Design the piece that joins a vertical slide's bearing block to the motor adapter above it and encloses the shaft coupling. Datum: screw axis on the block's top face, heights upward, x across the slide, y away from its mounting base.

- Block: a ring of 31.95 diameter, 3.6 proud; four M3 threads, 7 deep, at x ±10, y ±15.8.
- Adapter: seats at height 44; spigot 27.95 × 2; four M3 screws at x ±15.8, y ±10. It measures 42 × 44.
- Coupling: 20 diameter, from height 19 to 45. Its lower clamp screw, at height 22.5 and y 6.5, needs a hex key from +x. The fitter must also see in from −x.
- The slide's mounting plane is at y −22. On that side go a cable clip (M4, x 0, height 22) and an earth screw (M4, x −15.5, height 13).

It carries a 0.64 kg motor and 0.95 N m of peak torque, in workshop dust. We build 400 a year.

Alignment decides this part: the motor must stand in line with the screw. I mill a 42 × 44 × 44 mm block of 6061-T6. A 32 mm recess, 4 deep, fits the bearing ring, and the 28 mm through bore takes the adapter's spigot. The bore leaves 4 mm round the coupling.

The loads are small, so the screws are M3. Those into the block sit at the bottom of 6 mm holes drilled from the top, on a 19 mm floor. A 25 mm screw then reaches 6 mm into the block, and no flange sticks out. The adapter's threads lie on the same pattern turned a quarter, so the two sets miss each other.

A tapped hole on each side opens at height 22.5, one for sight and one in line with the clamp screw. Both are countersunk for flush M4 plugs against dust. The clip and earth threads are in the back face. Black anodising finishes it, with the bonding faces masked.

The model, in build123d:

```python
"""Coupling housing."""

import functools
import math
from types import SimpleNamespace as Sizes
from build123d import *

PITCH = {2.5: 0.45, 3: 0.5, 4: 0.7, 5: 0.8, 6: 1}
CLEARANCE = {2.5: 2.9, 3: 3.4, 4: 4.5, 5: 5.5, 6: 6.6}
COUNTERBORE = {2.5: 5, 3: 6, 4: 7.5, 5: 9.5}
SUNK_HEAD = 2.24  # ISO 10642, times the thread
LEAD_IN = 0.4
LARGE = Sizes(
    name="Large", journal=10, fixed=26, fixed_width=8, fixed_inner=15, fixed_name="7000 A 2RS 10x26x8", shoulder=13,
    idle=8, floating=19, floating_width=6, floating_inner=11, floating_name="698-2RS 8x19x6", idle_shoulder=10.5,
    clip=6, clip_d=12, ring=42, ring_t=4, ring_bore=20, ring_circle=17, ring_screw=3, ring_screw_length=10,
    spacer=14, spacer_length=4.5, locknut_flats=16, locknut_t=8, stub=8, stub_at=13.5, buffer=28, buffer_bore=22, buffer_length=20,
    return_screw=3, return_screw_length=14)
SMALL = Sizes(
    name="Small", journal=8, fixed=19, fixed_width=6, fixed_inner=11.5, fixed_name="719/8 A 2RS 8x19x6", shoulder=10,
    idle=5, floating=13, floating_width=4, floating_inner=7.5, floating_name="695-2RS 5x13x4", idle_shoulder=7,
    clip=4, clip_d=9, ring=32, ring_t=3, ring_bore=15, ring_circle=12.7, ring_screw=2.5, ring_screw_length=8,
    spacer=11, spacer_length=3.5, locknut_flats=14, locknut_t=6.5, stub=6, stub_at=11.5, buffer=19, buffer_bore=14, buffer_length=12,
    return_screw=2.5, return_screw_length=10)
BEARING_NIP = 0.6  # the fixed bearings stand proud of the block: the ring clamps even a pair that is 2 x 0.25 narrow (ISO 492)
MOTOR_400 = Sizes(
    side=60, corner=5, length=101, flange=6.5, pilot=50, circle=70, screw=4, screw_length=12, shaft=14, shaft_length=30,
    relief=5.5, relief_edge=2.5, relief_to=72, body=72, seams=(9, 72), boss=(57, 48), cap_screw=(16.5, 25.8), cap_head=(6, 3),
    nose=35, nose_out=40, outlet=(39, 68), outlet_out=46, notch=18.5)
MOTOR_100 = Sizes(
    side=38, corner=3.2, length=92, flange=6, pilot=30, circle=45, screw=3, screw_length=12, shaft=8, shaft_length=25,
    relief=3.5, relief_edge=1.2, relief_to=53, body=67.5, seams=(6, 67.5), boss=(35.5, 27), cap_screw=(16.3, -10.3), cap_head=(4.4, 2),
    nose=24.5, nose_out=30, outlet=(37, 62), outlet_out=30, notch=None)
BRAKE_LENGTH = 30
MOTOR_100_BRAKE = Sizes(**{**vars(MOTOR_100), "length": MOTOR_100.length + BRAKE_LENGTH, "body": MOTOR_100.body + BRAKE_LENGTH,
                           "seams": (*MOTOR_100.seams, MOTOR_100.body + BRAKE_LENGTH), "outlet": (37, 82)})
BELT = Sizes(pitch=3, cord=0.38, back=1.2, tooth=1.74, groove=2, sunk=0.3, mouth=2.5, mouth_out=0.45, travel=1)
PULLEY_FLANGE = 1
X_DRIVE = Sizes(
    centres=79.5, side=1, end=31, wide=61, head=61, head_length=0, plate=12, plate_holes=(15, 25), plate_screw_length=14,
    cover=30, wall=2, notch_floor=16.5, notch=4.6, lid_screw=4, lid_screw_length=8, lid_floor=3,
    teeth=44, belt=9, hub=30, hub_length=7, seat=32, set_screw=4, key=14)  # teeth, belt, hub and key
Y_DRIVE = Sizes(
    centres=60, side=-1, end=23, wide=48, head=51, head_length=44, plate=10, plate_holes=(11, 18.5), plate_screw_length=12,
    cover=22, wall=1.8, notch_floor=13.5, notch=3.6, lid_screw=2.5, lid_screw_length=8, lid_floor=2.5,
    teeth=24, belt=6, hub=20, hub_length=6, seat=15, set_screw=3, key=10)  # teeth, belt, hub and key
X_DRIVE.lid_holes = (MOTOR_400.circle / math.sqrt(8),) * 2  # in line with the motor's screws
Y_DRIVE.lid_holes = (19, 20)
HOUSING = Sizes(wide=42, high=44, corner=2, length=44, adapter=10, plug=4, plug_length=6, plug_at=(22.5, 19))
HOUSING_INSIDE = Sizes(bore=28, spigot=2, passage=22, screw=3, holes=(10, 15.8), floor=19, screw_length=25, adapter_screw_length=12)
COUPLING = Sizes(d=20, hub=8, gap=10, jaw=9, web=11, at=19, screw_off=6.5)
X = Sizes(
    name="X", rank=0, kit=LARGE, kit_rank=0, motor=MOTOR_400, drive=X_DRIVE, length=590, stroke=400, lead=10, carriage_at=286,
    width=82, shoulder=37, waist=55, head=57, height=63.5, flute=(10, 23.5), strip=48, axis=43,
    mount_y=34, mount_x=tuple(range(65, 590, 100)), mount_d=5.5, end_y=33.5, end_z=(7.5, 30), end_screw=4, end_screw_length=16,
    side_z=44.5, clamp_y=15, cap=14, cap_chamfer=2, block=12, block_width=62, block_top=73.5,
    table=78, table_holes=(37.5, 32.5), table_screw=6, table_dowel=5, pad_y=(26, 38.1), pads=(8, 30, 45),
    cover=(46.5, 40), nose=(67, 35), nose_top=72, cover_step=2, cover_wall=1.5, cover_holes=(19, 32), nipple_x=9, tab=(-15, 3), mouth=2)
Y = Sizes(
    name="Y", rank=1, kit=SMALL, kit_rank=0, motor=MOTOR_100, drive=Y_DRIVE, length=340, stroke=200, lead=10, carriage_at=104,
    width=54, shoulder=22, waist=36, head=38, height=48, flute=(6, 15), strip=30, axis=30.5,
    mount_y=22.5, mount_x=(40, 115, 215, 315), mount_d=4.4, end_y=21.3, end_z=(6.3, 16), end_screw=4, end_screw_length=14,
    side_z=28, clamp_y=8, cap=10, cap_chamfer=0.5, block=12, block_width=52, block_top=54.5,
    table=59, table_holes=(27.5, 21), table_screw=5, table_dowel=3, pad_y=(17, 24.8), pads=(6, 22, 33),
    cover=(43, 26.3), nose=(58, 22.5), nose_top=55, cover_step=0.8, cover_wall=1.2, cover_holes=(14, 20.5), nipple_x=8, tab=(-9, 3), mouth=3.4)
Z = Sizes(
    name="Z", rank=2, kit=SMALL, kit_rank=1, motor=MOTOR_100_BRAKE, drive=None, length=240, stroke=100, lead=12, carriage_at=170,
    width=44, shoulder=20.5, waist=30, head=32, height=40.5, flute=(4.5, 14), strip=23, axis=22,
    mount_y=18, mount_x=(40, 115, 215), mount_d=3.3, end_y=17, end_z=(4.8, 15.5), end_screw=3, end_screw_length=12,
    side_z=25.5, clamp_y=5.2, cap=10, cap_chamfer=0.5, block=10, block_width=42, block_top=44,
    table=50.5, table_holes=(20, 17.5), table_screw=4, table_dowel=3, pad_y=(14.5, 20.1), pads=(5, 15, 25),
    cover=(26.5, 21.5), nose=(44.5, 18.5), nose_top=47.5, cover_step=0.7, cover_wall=1.1, cover_holes=(10.3, 16.5), nipple_x=6.2, tab=(-7, 2), mouth=2)
for d in (X_DRIVE, Y_DRIVE):
    d.pitch_radius = d.teeth * BELT.pitch / (2 * math.pi)
    d.tip_radius = d.pitch_radius - BELT.cord
    d.face = d.belt + 1
    d.pulley_length = 2 * PULLEY_FLANGE + d.face + d.hub_length
    d.set_z = d.pulley_length - d.hub_length + d.set_screw / 2 + 0.3
UPRIGHT = Sizes(thick=12, front=14, high=66, start=20, chamfer=0.5)
Y_DRIVE_END, Y_CENTRE_Z = -29, 127
YZ_PLATE = Sizes(thick=12, wide=67, below=47, above=103, spare_z=97.5, chamfer=0.7, edge=0.4)  # from the middle of the Y table
Z_BELOW = 78  # idle end of Z under the middle of the Y table
X.base = Location()
Y_ORIGIN = Vector(X.carriage_at + UPRIGHT.front, Y_DRIVE_END - Y.length, Y_CENTRE_Z)
Y.base = Plane(Y_ORIGIN, x_dir=(0, 1, 0), z_dir=(-1, 0, 0)).location
PLATE_ORIGIN = Y_ORIGIN + Vector(-Y.table, Y.carriage_at, 0)
Z.base = Plane(PLATE_ORIGIN + Vector(-YZ_PLATE.thick, 0, -Z_BELOW), x_dir=(0, 0, 1), z_dir=(-1, 0, 0)).location
PANEL = Sizes(x=405, thick=2, radius=2, long=74, deep=71, top=51, bottom=0.5, ear=12, screw_z=31.5, screw_x=47, columns=(-25, 0, 25), rows=(12.5, 37.5))
CLIP = Sizes(bore=13, band=1, wide=10, tab=13, screw=4, screw_length=10, thread=9, on_foot=(47, -110), on_housing=22)
EARTH = Sizes(screw_length=8, ring=8, hole=4.3, washer_t=0.5, lug_t=0.8, reach=12, barrel=4, barrel_length=5,  # DIN 6798, DIN 46234
              on_base=((395, 5.5), (490, PANEL.screw_z)), on_foot=((68, 6), (52, -30)), on_housing=(-15.5, 13))
EAST = (1, 0, 0)
WEST = (-1, 0, 0)
NORTH = (0, 1, 0)
UP = (0, 0, 1)
DOWN = (0, 0, -1)
SIDES = (-1, 1)


def holes(kind, d, depth, way, places, through=False, counterbore=None, mouth=0):
    """A pattern of "drill", "tap", "ream" or "bore" holes that run along way. counterbore: (d, depth); mouth: diameter of the countersink."""
    if kind in ("ream", "bore") and not mouth:
        mouth = d + 2 * LEAD_IN
    return Sizes(kind=kind, d=d, depth=depth, way=way, places=list(places), through=through, counterbore=counterbore, mouth=mouth)


def screw_holes(d, depth, way, places, sunk=0):
    """Clearance holes, counterbored if sunk."""
    return holes("drill", CLEARANCE[d], depth, way, places, True, (COUNTERBORE[d], sunk) if sunk else None)


def drilled_depth(pattern):
    """Blind threads and reamed holes are drilled deeper than they are finished."""
    if pattern.through or pattern.kind in ("drill", "bore"):
        return pattern.depth
    return pattern.depth + (2 * PITCH[pattern.d] if pattern.kind == "tap" else 0.7)


def core_size(pattern):
    """The drill that goes first."""
    if pattern.kind == "tap":
        return round((pattern.d - PITCH[pattern.d]) * 20) / 20
    return round((pattern.d - 0.2) * 20) / 20 if pattern.kind == "ream" else pattern.d


@functools.cache
def turned(*outline):
    """A solid of revolution about z from (radius, z) corners."""
    with BuildPart() as body:
        with BuildSketch(Plane.XZ):
            Polygon(*outline, align=None)
        revolve(axis=Axis.Z)
    return body.part


def hole_shape(pattern):
    r, depth = pattern.d / 2, pattern.depth
    if pattern.counterbore:
        wide, deep = pattern.counterbore
        outline = [(wide / 2, 0), (wide / 2, -deep), (r, -deep)]
    elif pattern.mouth:
        outline = [(pattern.mouth / 2, 0), (r, r - pattern.mouth / 2)]
    else:
        outline = [(r, 0)]
    outline.append((r, -depth))
    if drilled_depth(pattern) > depth:
        outline += [(core_size(pattern) / 2, -depth), (core_size(pattern) / 2, -drilled_depth(pattern))]
    return turned((0, 0), *outline, (0, -drilled_depth(pattern)))


def cut_holes(patterns):
    """Cuts the patterns out of the part that is being built."""
    for pattern in patterns:
        shape = hole_shape(pattern)
        with Locations(*[Plane(place, z_dir=-Vector(pattern.way)) for place in pattern.places]):
            add(shape, mode=Mode.SUBTRACT)


def corners(u, v):
    return [(su * u, sv * v) for su in SIDES for sv in SIDES]


def housing_outline():
    with BuildSketch() as outline:
        RectangleRounded(HOUSING.wide, HOUSING.high, HOUSING.corner)
    return outline.sketch


def plug_places():
    """The sight hole and, in the opposite wall, the hole in line with the clamp screw of the screw's hub."""
    return (-HOUSING.wide / 2, HOUSING.plug_at[1] - Z.axis, HOUSING.plug_at[0]), (HOUSING.wide / 2, COUPLING.screw_off, HOUSING.plug_at[0])


def coupling_housing_holes():
    h, inside, (sight, access) = HOUSING, HOUSING_INSIDE, plug_places()
    wall, mouth, recess = (h.wide - inside.bore) / 2, round(SUNK_HEAD * h.plug, 2), SMALL.ring_t + BEARING_NIP + 0.4
    return [holes("tap", h.plug, wall + 1.5, EAST, [sight], True, mouth=mouth),
            holes("tap", h.plug, wall + 3.2, WEST, [access], True, mouth=mouth),
            holes("tap", CLIP.screw, EARTH.screw_length, NORTH, [(EARTH.on_housing[0], -h.high / 2, EARTH.on_housing[1])]),
            holes("tap", CLIP.screw, (h.high - inside.bore) / 2 + 0.5, NORTH, [(0, -h.high / 2, CLIP.on_housing)], True),
            holes("bore", SMALL.ring, recess, UP, [(0, 0, 0)]),
            holes("bore", inside.bore, h.length - recess, UP, [(0, 0, recess)], True),
            holes("drill", COUNTERBORE[inside.screw], h.length - inside.floor, DOWN, [(*p, h.length) for p in corners(*inside.holes)]),
            screw_holes(inside.screw, inside.floor, UP, [(*p, 0) for p in corners(*inside.holes)]),
            holes("tap", inside.screw, 7.5, DOWN, [(*p, h.length) for p in corners(*inside.holes[::-1])])]


outline = housing_outline()
with BuildPart() as housing:
    extrude(outline, amount=HOUSING.length, dir=UP)
    chamfer(housing.faces().sort_by(Axis.Z)[-1].edges() + housing.faces().sort_by(Axis.Z)[0].edges(), 0.3)
    cut_holes(coupling_housing_holes())
    chamfer(housing.edges().filter_by(GeomType.CIRCLE).group_by(Axis.Z)[-1].sort_by(SortBy.RADIUS)[-1], LEAD_IN)

result = housing.part
```
